Design the terminal for the earth wires in an outdoor meter socket. An electrician brings up to three wires straight up from the bottom of the box, parallel to its back, and clamps each one from the front with a hand tool.

- Wires: 14 AWG (1.6 mm) to 2 AWG (about 7.4 mm stranded), each held on its own.
- Seat: the end of a tinned aluminium strap, 66 mm wide and 16 mm high, lying flat on the box's back. The terminal must stay within it.
- Threads: two M5 in the steel behind the strap, 25 mm to the left and right of the seat's middle. Their screws come from the front, with 11 mm spring washers, and must press terminal and strap together, since the fault current crosses that joint.

The supply's fault current is 10 kA. The air is damp, and the joints are not serviced. The volume is 100,000 boxes a year with one terminal in each.

Three wires clamped separately need three holes, each with its own screw, and a plain bar gives both. I saw it from 6061-T6 bar, 11.1 x 15.9, drill it and tin it. Aluminium suits the strap beneath.

The ports run upright through the 11.1 width, so a wire enters without a bend. They are 8 mm across, for the 7.4 wire, and 12 apart, which leaves 4 mm of metal between them. Their centres lie 5.8 above the strap, with a floor of 1.8 below.

That low position leaves 15.9 - 9.8 = 6.1 mm above each port for an M6 set screw, or six pitches. With a flat tip 4.8 across, the screw stops 4 - √(4² - 2.4²) = 0.8 mm above the port's round floor, so it still grips a 1.6 mm wire.

At 62 long, the bar carries a 5.5 hole 25 to each side of the middle for the M5 screws, clear of the ports. Its 11.1 face just seats their 11 mm washers. The 10 kA fault is to be tested.

The part in OpenSCAD (millimetres):

```openscad
// Ground bar. Its ports are upright, so the wires come straight up from the bottom of the box.
// Drawn lying on its back: the origin is the seat's middle, on the strap; y points up in the box, z out to the front.

$fn = 96;

M5_CLEAR = 5.5;
GROUND_FIX = 25;
GROUND_L = 62;  // 7/16 x 5/8 in bar
GROUND_W = 11.112;
GROUND_H = 15.875;
PORTS = [-12, 0, 12];  // triplex ground, to 2 AWG
PORT_D = 8;
PORT_H = 5.8;
PORT_SCREW = 6;
eps = 0.01;

module bar() {
    difference() {
        translate([-GROUND_L / 2, -GROUND_W / 2, 0])
            cube([GROUND_L, GROUND_W, GROUND_H]);

        for (x = [-GROUND_FIX, GROUND_FIX])
            translate([x, 0, -eps])
                cylinder(d = M5_CLEAR, h = GROUND_H + 2 * eps);

        for (x = PORTS)
            translate([x, 0, PORT_H]) {
                rotate([90, 0, 0])
                    cylinder(d = PORT_D, h = GROUND_W + 2 * eps, center = true);
                cylinder(d = PORT_SCREW, h = GROUND_H);
            }
    }
}

bar();
```
